This is the long link between a heavy robot's elbow gearbox and its wrist. Three nested drive shafts, 47 mm outside, turn inside it. Distances run along its axis from the elbow joint.
- Gearbox face at 255 mm: 210 mm pilot, twelve M12 holes on a 119 mm radius, and an 8 mm pin between two of them.
- A gear hub turns in it on two bearings: 95 mm outside from 250 to 268, and 80 mm outside from 296 to 309. A 72 mm seal follows.
- Wrist reducer on a face at 1,000 mm: 180 mm body entering 21 mm, twelve M8 screws on a 102 mm radius, and a 6 mm pin between two of them. A 166 mm seal plate lies behind it, from 944 to 956. The room between the two is full of grease and has an M10 port at 966.
- On top: a 6 mm hole at 986 mm for the gauge that sets the wrist's zero, and four M8 threads for customers' equipment, two each at 540 and 715 mm.
- From 380 mm on, it must pass a 400 mm round opening.
- Overload at the drives' peak torque: 7.6 kN across the axis at 1,495 mm. A crash into the joint stops loads it harder for an instant.
- Every kilogram loads the elbow and shoulder drives. Light-alloy castings cannot be heat treated here.
- 3,000 a year.

Weight matters most here, so I cast the forearm in A356 round one core; iron would weigh 2.6 times as much. It has to work as cast, which keeps the stresses low.

The tube tapers from about 164 to 152 mm outside with a 12 mm wall. At its root, 430 mm out, the overload bends it with 7.6 kN × 1.065 m = 8.1 kN m, and a section modulus of 203 cm³ gives 40 MPa. A crash into the stops bends it harder, which a test has to clear. At the gearbox face the moment is 9.4 kN m and pulls each M12 screw with about 13 kN. The 25 mm flange is faced at the back for hardened washers, which let the screws be tightened to 45 kN without crushing the alloy.

The rear end holds both bearing seats and the seal. The front widens to a 228 mm bell for the reducer and its seal plate. Two raised pads on top take customers' equipment. Only ends, seats and pads are machined.

The model, in CadQuery:

```python
"""Forearm. The origin lies on the elbow joint's axis; the forearm's own axis runs along +Y, 225 mm above it."""

import math
import cadquery as cq


def polar(r, angle):
    return r * math.cos(math.radians(angle)), r * math.sin(math.radians(angle))


PITCH = {8: 1.25, 10: 1.5}
TAP_DRILL = {8: 6.8, 10: 8.5}
CLEARANCE = {12: 13.5}
DOWEL_LONG, DOWEL_PLAY = {6: 16, 8: 20}, 0.02
ELBOW_UP = 225
DRAFT = 1.2
STOCK = 3
LEAD_IN = 0.8
EASY = 0.2
TIGHT = 0.03
RV4_BODY = 90
GEARBOX_R = 132
GEARBOX_FRONT = 255
GEARBOX_PILOT = 210
FOREARM_FLANGE, FOREARM_END, BELL_R, PADS, PAD_HIGH = 280, 1000, 114, (540, 715), 94
FOREARM_WASHER = (13, 24, 3)
SEAL_PLATE_D = 166
SEAL_PLATE_BACK = 944
SEAL_PLATE_FRONT = 956
WHEEL_BEARINGS, END_FLOAT, HUB_SEAL, HUB_END = {"J4": (250, 296)}, 0.5, (55, 72, 8), 324


def looking_back(y):
    """A workplane across the forearm's axis that looks to the elbow."""
    return cq.Workplane("XZ", origin=(0, y, ELBOW_UP))


def looking_forward(y):
    """A workplane across the forearm's axis that looks to the wrist."""
    return cq.Workplane("ZX", origin=(0, y, ELBOW_UP))


def spun(points):
    """The body of revolution of points (radius, y[, corner radius]) round the forearm's axis; a negative radius is a chamfer."""
    outline = cq.Workplane(cq.Plane((0, 0, ELBOW_UP), (0, 0, -1), (1, 0, 0))).moveTo(*points[0])
    for before, here, after in zip(points, points[1:], points[2:] + points[:1]):
        if len(here) == 2:
            outline = outline.lineTo(*here)
            continue
        p = cq.Vector(*here[:2])
        u = (cq.Vector(*before[:2]) - p).normalized()
        v = (cq.Vector(*after[:2]) - p).normalized()
        if here[2] < 0:
            a, b = p - u * here[2], p - v * here[2]
            outline = outline.lineTo(a.x, a.y).lineTo(b.x, b.y)
            continue
        half = u.getAngle(v) / 2
        leg = here[2] / math.tan(half)
        a, b = p + u * leg, p + v * leg
        middle = p + (u + v).normalized() * (here[2] * (1 / math.sin(half) - 1))
        outline = outline.lineTo(a.x, a.y).threePointArc((middle.x, middle.y), (b.x, b.y))
    return outline.close().revolve(360, (0, 0, 0), (0, 1, 0))


def seat(d, bottom, mouth):
    """The room of a bore from its bottom to its mouth, with a lead-in there."""
    r, out = d / 2, math.copysign(1, mouth - bottom)
    end = mouth + out * 0.5
    return spun([(0, bottom), (r, bottom), (r, mouth - out * LEAD_IN), (r + LEAD_IN + 0.5, end), (0, end)])


def drilled(places, d, depth, wide=0, wide_depth=0):
    """Holes drilled down from their places, wider where they are tapped or reamed."""
    r = d / 2
    mouth = [(r, -wide_depth), (wide / 2, -wide_depth), (wide / 2, 0.5)] if wide else [(r, 0.5)]
    tool = (
        cq.Workplane("XZ")
        .polyline([(0, -depth - 0.6 * r), (r, -depth), *mouth, (0, 0.5)])
        .close()
        .revolve(360, (0, 0, 0), (0, 1, 0))
        .val()
    )
    return places.eachpoint(lambda loc: tool.moved(loc), True)


def tapped(places, size, thread, depth=0):
    return drilled(places, TAP_DRILL[size], depth or thread + 2 * PITCH[size], size, thread)


def reamed(places, d, play=0):
    """Holes for dowels that stand half on each side of a joint's face."""
    deep = DOWEL_LONG[d] / 2 + 2
    return drilled(places, d - 0.2, deep, d + play, deep - 0.5)


def pad(y):
    """A cast pad that tapers to both sides, with rounded edges there."""
    long, high = 30, PAD_HIGH + STOCK - 30
    inset = 40 * math.tan(math.radians(DRAFT))
    middle = cq.Sketch().rect(long, high).vertices().fillet(5)
    end = cq.Sketch().rect(long - 2 * inset, high - 2 * inset).vertices().fillet(5 - inset)
    return (
        cq.Workplane("YZ", origin=(0, y, ELBOW_UP + 30 + high / 2))
        .placeSketch(end.moved(cq.Location((0, 0, -40))), middle, end.moved(cq.Location((0, 0, 40))))
        .loft(ruled=True)
        .faces("<X or >X")
        .edges()
        .fillet(3)
    )


# forearm skin
back, front = GEARBOX_FRONT - 5, FOREARM_END + STOCK
piece = spun([(0, back), (GEARBOX_R, back), (GEARBOX_R, FOREARM_FLANGE + 2), (103, FOREARM_FLANGE + 3, -3), (100, 310, 80), (82, 430, 400), (76, 885, 10), (92, 897, 6), (92, 922, 6),
              (BELL_R, 938, 10), (BELL_R, front), (0, front)])
for y in PADS:
    piece = piece.union(pad(y))

# forearm rooms
piece = piece.cut(spun([(0, GEARBOX_FRONT - 15), (37, GEARBOX_FRONT - 15), (37, 305), (32, 310), (32, HUB_END), (50, HUB_END, 4), (51, 281), (88, 281, -7), (87, 310, 70), (70, 430, 400),
                        (64, 900), (80, 930), (80, FOREARM_END + 10), (0, FOREARM_END + 10)]))

# flange face
piece = piece.cut(looking_back(GEARBOX_FRONT).circle(GEARBOX_R + 3).circle((GEARBOX_PILOT - EASY) / 2).extrude(6))
# bearing seat
piece = piece.cut(seat(95 - TIGHT, GEARBOX_FRONT + 13, GEARBOX_FRONT - 5))
# front bearing seat
front_bearing = WHEEL_BEARINGS["J4"][1] + 13 + END_FLOAT
piece = piece.cut(seat(80, front_bearing, GEARBOX_FRONT + 13))
# seal seat
piece = piece.cut(seat(HUB_SEAL[1], HUB_END - 3, HUB_END - 14.5))
# J4 face
piece = piece.cut(looking_forward(FOREARM_END).circle(BELL_R + 3).extrude(10))
# J4 reducer seat
piece = piece.cut(seat(2 * RV4_BODY, FOREARM_END - 23, FOREARM_END))
# seal plate seat
piece = piece.cut(seat(SEAL_PLATE_D, SEAL_PLATE_BACK, FOREARM_END - 23))
# equipment pads
pad_face = cq.Workplane("XY", origin=(0, 0, ELBOW_UP + PAD_HIGH))
piece = piece.cut(pad_face.pushPoints([(0, y) for y in PADS]).rect(96, 44).extrude(6))
# bolt face
piece = piece.cut(looking_forward(FOREARM_FLANGE).circle(GEARBOX_R + 2).circle(106).extrude(6))

# keeper screws: their washers keep the gear hub's rear bearing in; their holes run through into the tube, so thread locker seals them against the gearbox's grease
piece = piece.cut(tapped(looking_back(GEARBOX_FRONT - 5).polarArray(57, 0, 360, 4), 10, 19, 34))
# forearm screws
screw_face = FOREARM_FLANGE + FOREARM_WASHER[2]
piece = piece.cut(drilled(looking_forward(screw_face).polarArray(119, 15, 360, 12), CLEARANCE[12], screw_face - GEARBOX_FRONT + 1))
# J4 reducer's case screws
piece = piece.cut(tapped(looking_forward(FOREARM_END).polarArray(102, 15, 360, 12), 8, 21.5))
# pad screws
piece = piece.cut(tapped(pad_face.pushPoints([(x, y) for x in (-27, 27) for y in PADS]), 8, 15.5))
# grease hole
grease = cq.Workplane("YZ", origin=(BELL_R + 2, SEAL_PLATE_FRONT + 10, ELBOW_UP))
piece = piece.cut(tapped(grease, 10, 22, 44))
# mastering hole
mastering = cq.Workplane("XY", origin=(0, FOREARM_END - 14, ELBOW_UP + BELL_R + 1.5))
piece = piece.cut(reamed(mastering, 6))
# the pins that clock the joints, between the first two screws
piece = piece.cut(reamed(looking_back(GEARBOX_FRONT).pushPoints([polar(119, -30)]), 8, DOWEL_PLAY))
piece = piece.cut(reamed(looking_forward(FOREARM_END).pushPoints([polar(102, 120)]), 6))

result = piece
```
